- Job: rear half of a damped milling arbor; sits in the spindle and closes the hollow nose. Distances run from the gauge line toward the cutter.
- Spindle, DIN 69871 AD 50: taper 7:24, 69.85 mm at 0, 101.75 mm long; flange 97.5 mm from 3.2 to 19.1; gripper groove at 11.1; drive slots 25.7 mm wide, floors 35.5 and 37.7 mm from the axis; corner notch; M24 pull stud with 25 mm pilot.
- Nose: 73 mm outside, end face at 76; inside it a 1:10 cone, 47 mm at the face and 12 mm long, then M45 x 1.5. Preload 170 kN.
- The nose's cavity must be closed at 119. A coolant tube enters there, needing a 12 H8 seat 12 mm deep.
- Between flange and nose: under 80 mm across.
- Loads: 400 Nm; 4 kN sideways at 300; coolant 50 bar, passage at least 5 mm; 8,000 rpm.
- 1,500 a year.

Spindle and nose fix both ends, so the work lies in joining them stiffly and making the fits grindable. I turn the body from tempered 42CrMo4 bar, mill the slots, induction-harden taper and flange, and grind.

The middle is 73 mm across, level with the nose, and 72.5 mm at the neck. There the side force gives 4 kN × 281 mm = 1.12 kNm, or 30 MPa. A 3 mm fillet leads into the flange.

Reliefs of 1.5 mm radius let the wheel run out beside the taper and the cone, and end the thread. The stub's weakest place is the thread's relief, 42.7 mm with an 8 mm bore: 170 kN / 1,382 mm² = 123 MPa. The cone is 0.02 mm larger than the nose's, so it centres without play.

The 8 mm coolant hole is gun-drilled. A 10 mm hole, 24 mm deep in the shallow slot's floor, offsets the deeper slot and the notch.

The model, in build123d:

```python
"""Body. Its origin is in the middle of the cutter face, 250 mm from the gauge line, with +z toward the spindle:
a distance d from the gauge line toward the cutter lies at z = 250 - d."""

from math import radians, tan
from build123d import *

GAUGE_Z = 250
GAUGE_D, TAPER_L, TAPER = 69.85, 101.75, 7 / 24
TOP_Z, TOP_D, TOP_CHAMFER = GAUGE_Z + TAPER_L, GAUGE_D - TAPER * TAPER_L, 1
FLANGE_D, FLANGE_BACK, FLANGE_FRONT = 97.5, GAUGE_Z - 3.2, GAUGE_Z - 19.1
VEE_Z, VEE_W, VEE_ROOT_D, VEE_ROOT_W = GAUGE_Z - 11.1, 6.5, 91.25, 3.75
VEE_FLANK_D = FLANGE_D - (VEE_W - VEE_ROOT_W) / tan(radians(30))
SLOT_W, SLOT_DEEP, SLOT_SHALLOW = 25.7, 35.5, 37.7
SLOT_END, SLOT_R = FLANGE_FRONT - 8, 6.5
NOTCH = 30  # corner of the orientation notch at the back
TAPER_RELIEF_D, RELIEF_R = 69, 1.5  # run-out for the grinding wheel
STUD_D, STUD_PITCH, STUD_THREAD_L = 24, 3, 47  # seat of the SK50 pull stud
STUD_PILOT_D, STUD_PILOT_L, STUD_HOLE_L = 25, 11.5, 58
BALANCE_D, BALANCE_L, BALANCE_Y = 10, 24, -7  # offsets the deep slot and the notch
BODY_D = 73
NECK_D = 72.5
NECK_R = 3
JOINT_Z = 174
RING_W, RING_D, RING_PITCH = 1.3, 72, 6.8
RING_Z = [213 - i * RING_PITCH for i in range(3)]
EDGE = 0.5  # broken edges
POINT = tan(radians(31))  # height of a drill's point over its radius
ROOF_Z = 131
JOINT_D = 45
JOINT_CHAMFER = 1
CONE_D, CONE_L, CONE_TAPER, CONE_GRIP = 47, 12, 1 / 10, 0.02
CONE_Z, CONE_END_D = JOINT_Z - CONE_L, CONE_D - CONE_TAPER * CONE_L
CONE_RELIEF_D, THREAD_RELIEF_D = 46.2, 42.7  # round reliefs on the body's stub
RELIEFS = ((THREAD_RELIEF_D, CONE_Z - RELIEF_R), (CONE_RELIEF_D, JOINT_Z - RELIEF_R),
           (TAPER_RELIEF_D, FLANGE_BACK + RELIEF_R))
COOLANT_D = 8
SEAT_D, SEAT_L, SEAT_MOUTH_D, SEAT_MOUTH_ANGLE = 12, 12, 13, 60
UP = (Align.CENTER, Align.CENTER, Align.MIN)
DOWN = (Align.CENTER, Align.CENTER, Align.MAX)


def rim(piece, d, z):
    """The circular edge of diameter d at height z."""
    circles = piece.edges().filter_by(GeomType.CIRCLE)
    return circles.filter_by(lambda e: abs(2 * e.radius - d) < 1e-3 and abs(e.arc_center.Z - z) < 1e-3)


def radial(angle, r, z=0):
    """A plane at radius r that looks outward, with its y along the arbor."""
    return Plane(Rot(0, 0, angle) * Pos(r, 0, z) * Plane.YZ.location)


def bore(d, z0, z1):
    """Takes a cylinder on the axis out of the piece being built."""
    with Locations((0, 0, (z0 + z1) / 2)):
        Cylinder(d / 2, abs(z1 - z0), mode=Mode.SUBTRACT)


def drill(plane, d, depth):
    """Drills into the plane, to a full diameter at the depth and a point beyond."""
    with Locations(plane.offset(-depth)):
        Cylinder(d / 2, depth, align=UP, mode=Mode.SUBTRACT)
        Cone(0, d / 2, POINT * d / 2, align=DOWN, mode=Mode.SUBTRACT)


def tap(plane, d, pitch, thread_depth, drill_depth):
    """A blind tapped hole in the plane."""
    drill(plane, d - pitch, drill_depth)
    with Locations(plane):
        Cylinder(d / 2, thread_depth, align=DOWN, mode=Mode.SUBTRACT)


def countersink(plane, d, angle):
    """Sinks a cone of that included angle into the plane."""
    with Locations(plane):
        Cone(0, d / 2, d / 2 / tan(radians(angle / 2)), align=DOWN, mode=Mode.SUBTRACT)


def milled(outline):
    """The room that an end mill with a corner radius clears, standing on its floor."""
    with BuildPart() as room:
        extrude(outline, amount=FLANGE_D / 2)
        fillet(room.edges().group_by(Axis.Z)[0], EDGE)
    return room.part


slot = milled(RectangleRounded(SLOT_W, 2 * (VEE_Z - SLOT_END), SLOT_R))
notch = milled(Rectangle(NOTCH, 2 * (VEE_Z - SLOT_END), align=(Align.MIN, Align.CENTER)))
with BuildPart() as body:
    with BuildSketch(Plane.YZ):  # threaded stub, cone, cylinder, neck, flange and taper
        Polygon((0, ROOF_Z), (JOINT_D / 2, ROOF_Z), (JOINT_D / 2, CONE_Z), ((CONE_END_D + CONE_GRIP) / 2, CONE_Z),
                ((CONE_D + CONE_GRIP) / 2, JOINT_Z), (RING_D / 2, JOINT_Z), (RING_D / 2, JOINT_Z + RING_W),
                (BODY_D / 2, JOINT_Z + RING_W), (BODY_D / 2, RING_Z[0]), (NECK_D / 2, RING_Z[0]),
                (NECK_D / 2, FLANGE_FRONT), (FLANGE_D / 2, FLANGE_FRONT), (FLANGE_D / 2, FLANGE_BACK),
                (GAUGE_D / 2, FLANGE_BACK), (GAUGE_D / 2, GAUGE_Z), (TOP_D / 2, TOP_Z), (0, TOP_Z), align=None)
        with Locations((TAPER_RELIEF_D / 2, FLANGE_BACK), (CONE_RELIEF_D / 2, JOINT_Z - RELIEF_R)):
            Rectangle(RELIEF_R, RELIEF_R, align=Align.MIN)
        with Locations(*[(d / 2 + RELIEF_R, z) for d, z in RELIEFS]):
            Circle(RELIEF_R, mode=Mode.SUBTRACT)
        with Locations((0, VEE_Z)):  # gripper groove
            Polygon((FLANGE_D / 2, -VEE_W / 2), (FLANGE_D / 2, VEE_W / 2), (VEE_FLANK_D / 2, VEE_ROOT_W / 2),
                    (VEE_ROOT_D / 2, VEE_ROOT_W / 2), (VEE_ROOT_D / 2, -VEE_ROOT_W / 2),
                    (VEE_FLANK_D / 2, -VEE_ROOT_W / 2), align=None, mode=Mode.SUBTRACT)
        with Locations(*[(RING_D / 2, z) for z in RING_Z]):
            Rectangle(BODY_D - RING_D, RING_W, align=(Align.MIN, Align.CENTER), mode=Mode.SUBTRACT)
    revolve(axis=Axis.Z)
    bore(COOLANT_D, ROOF_Z, TOP_Z)
    bore(SEAT_D, ROOF_Z, ROOF_Z + SEAT_L)
    countersink(Plane.YX.offset(-ROOF_Z), SEAT_MOUTH_D, SEAT_MOUTH_ANGLE)
    tap(Plane.XY.offset(TOP_Z), STUD_D, STUD_PITCH, STUD_THREAD_L, STUD_HOLE_L)
    bore(STUD_PILOT_D, TOP_Z - STUD_PILOT_L, TOP_Z)
    fillet(rim(body, NECK_D, FLANGE_FRONT), NECK_R)
    chamfer(rim(body, JOINT_D, ROOF_Z), JOINT_CHAMFER)
    chamfer(rim(body, TOP_D, TOP_Z) + rim(body, STUD_PILOT_D, TOP_Z), TOP_CHAMFER)
    chamfer(rim(body, FLANGE_D, FLANGE_FRONT) + rim(body, FLANGE_D, FLANGE_BACK), EDGE)
    with Locations(radial(0, SLOT_DEEP, VEE_Z), radial(180, SLOT_SHALLOW, VEE_Z)):
        add(slot, mode=Mode.SUBTRACT)
    with Locations(radial(0, NOTCH, VEE_Z)), Locations((NOTCH, 0)):
        add(notch, mode=Mode.SUBTRACT)
    drill(Plane((-SLOT_SHALLOW, BALANCE_Y, VEE_Z), z_dir=(-1, 0, 0)), BALANCE_D, BALANCE_L)

result = body.part
```
